Datum: the motor's front face, on the shaft's axis; up is positive.

- Lifts a quarter of a 48.5 g toy: 0.12 N in hover at about 23,000 rpm. Turns clockwise seen from above, up to 29,000 rpm.
- Motor torque: 0.7 mN m continuous, 1.4 peak.
- Shaft: plain steel, 1.0 mm, 5 mm long. The motor's bearing nose is 2.5 across and 0.5 high; the tube round the motor rises to 0.8, with a 5.4 mm opening.
- Beside it: the next rotor's axis at 58 mm, a fixed boss 26 mm from this axis. The post under the boss comes to 25.3 mm from the axis and rises to 3.5.
- Above it: a grid, 11 mm up at its lowest.
- It gets hit by fingers and furniture, must not shatter, and is pulled off and replaced by hand.
- Two in each toy, 400,000 a year.

With a fixed boss 26 mm away and its post 25.3 mm away, I make the propeller 46 mm across, which leaves 2.3 mm beside the post. A wide disc needs less power for the same lift. Polypropylene bends where a stiffer plastic would chip, and injection moulding suits the twisted blades.

The two blades have 30 mm pitch, with the root angle held to 31 degrees. Seen from above, they are widest, 7.7 mm, at 12 mm radius. Measured upright, they are 0.9 mm thick in the middle and 0.6 mm at the trailing edge, so that the mould fills. The leading edge is rounded. At 29,000 rpm the pull at the root is about 4 MPa (density x speed² x 1,500 mm³ / 3.2 mm of root width), far below what the plastic bears.

The hub grips the shaft by a 0.95 mm bore, 4.1 mm deep. Held to ±0.03 mm, it is always 0.02 to 0.08 mm tight. The hub ends 0.4 mm above the bearing nose and cannot rub.

The part in build123d (millimetres):

```python
"""Propeller CW. Its origin lies on the shaft's axis, 4.5 mm above the motor's front face; MOTOR_Z and PROP_Z are heights above the ground the toy stands on."""

import math
from functools import cache
from build123d import *

DRAFT = 0.7  # degrees
MOTOR_Z = 36.5
PROP_Z, PROP_HUB_D, PROP_HUB_BELOW, PROP_HUB_ABOVE = 41, 3.9, 3.6, 4
PROP_PITCH, PROP_ROOT_ANGLE = 30, 31
BLADE = ((1, 2.6), (3, 3.9), (6, 5.9), (9, 7.2), (12, 7.7), (16, 6.9), (19, 5.6), (21.3, 3.9), (22.5, 2.4), (23, 1.2))  # radius, width in plan
BLADE_T, BLADE_EDGE, BLADE_CAMBER = 0.9, 0.6, 0.03
BLADE_NOSE = 0.08  # share of a blade's width over which its leading edge is rounded
PROP_BORE_D = 0.95
SHAFT_OUT = 5


def drafted(outline, z0, z1, angle=DRAFT):
    """The outline lies at z0 and narrows by the draft toward z1, upward or downward."""
    with BuildPart() as prism:
        extrude(outline.moved(Location((0, 0, z0))), abs(z1 - z0), dir=(0, 0, z1 - z0))
        draft([f for f in prism.faces() if abs(f.normal_at().Z) < 0.5], Plane.XY.offset(z0), math.copysign(angle, z1 - z0))
    return prism.part


def disc(d, x=0, y=0):
    with BuildSketch() as outline:
        with Locations((x, y)):
            Circle(d / 2)
    return outline.sketch


def turned(points, x=0, y=0):
    """A half section (r, z), revolved about the upright at x, y."""
    with BuildPart() as body:
        with BuildSketch(Plane.XZ):
            with BuildLine():
                Polyline(*points, close=True)
            make_face()
        revolve(axis=Axis.Z)
    return body.part.moved(Location((x, y, 0)))


def around(part, angles):
    return [part.rotate(Axis.Z, a) for a in angles]


def blade_line(r, width, hand):
    """Trailing edge, middle and leading edge of a blade's camber line, as (y, z)."""
    angle = min(math.atan(PROP_PITCH / (2 * math.pi * r)), math.radians(PROP_ROOT_ANGLE))
    rise = width / 2 * math.tan(angle)
    return (-hand * width / 2, -rise), (0, BLADE_CAMBER * width), (hand * width / 2, rise)


def propeller(hand):
    """hand: 1 turns anticlockwise seen from above, -1 clockwise."""
    with BuildPart() as blade:
        for r, width in BLADE:
            line, thick = blade_line(r, width, hand), (BLADE_EDGE, BLADE_T, BLADE_EDGE)
            upper, lower = ([(y, z + side * t / 2) for (y, z), t in zip(line, thick)] for side in (1, -1))
            with BuildSketch(Plane.YZ.offset(r)):
                with BuildLine():
                    for trailing, middle, corner in (upper, lower):
                        shoulder = Spline(trailing, middle, corner, mode=Mode.PRIVATE) @ (1 - BLADE_NOSE)
                        Spline(trailing, middle, shoulder)
                        Bezier(shoulder, corner, line[2])
                    Line(lower[0], upper[0])
                make_face()
        loft()
    with BuildPart() as prop:
        add(drafted(disc(PROP_HUB_D), 0, PROP_HUB_ABOVE))
        fillet(prop.edges().sort_by(Axis.Z)[-1], 1.4)
        add(drafted(disc(PROP_HUB_D), 0, -PROP_HUB_BELOW))
        add(around(blade.part, (0, 180)))
        floor, r = MOTOR_Z + SHAFT_OUT - PROP_Z, PROP_BORE_D / 2
        add(turned([(0, -PROP_HUB_BELOW), (r + 0.3, -PROP_HUB_BELOW), (r, 0.3 - PROP_HUB_BELOW), (r, floor), (0, floor)]), mode=Mode.SUBTRACT)
    return prop.part


@cache
def make_propeller_cw():
    return propeller(-1)


result = make_propeller_cw()
```
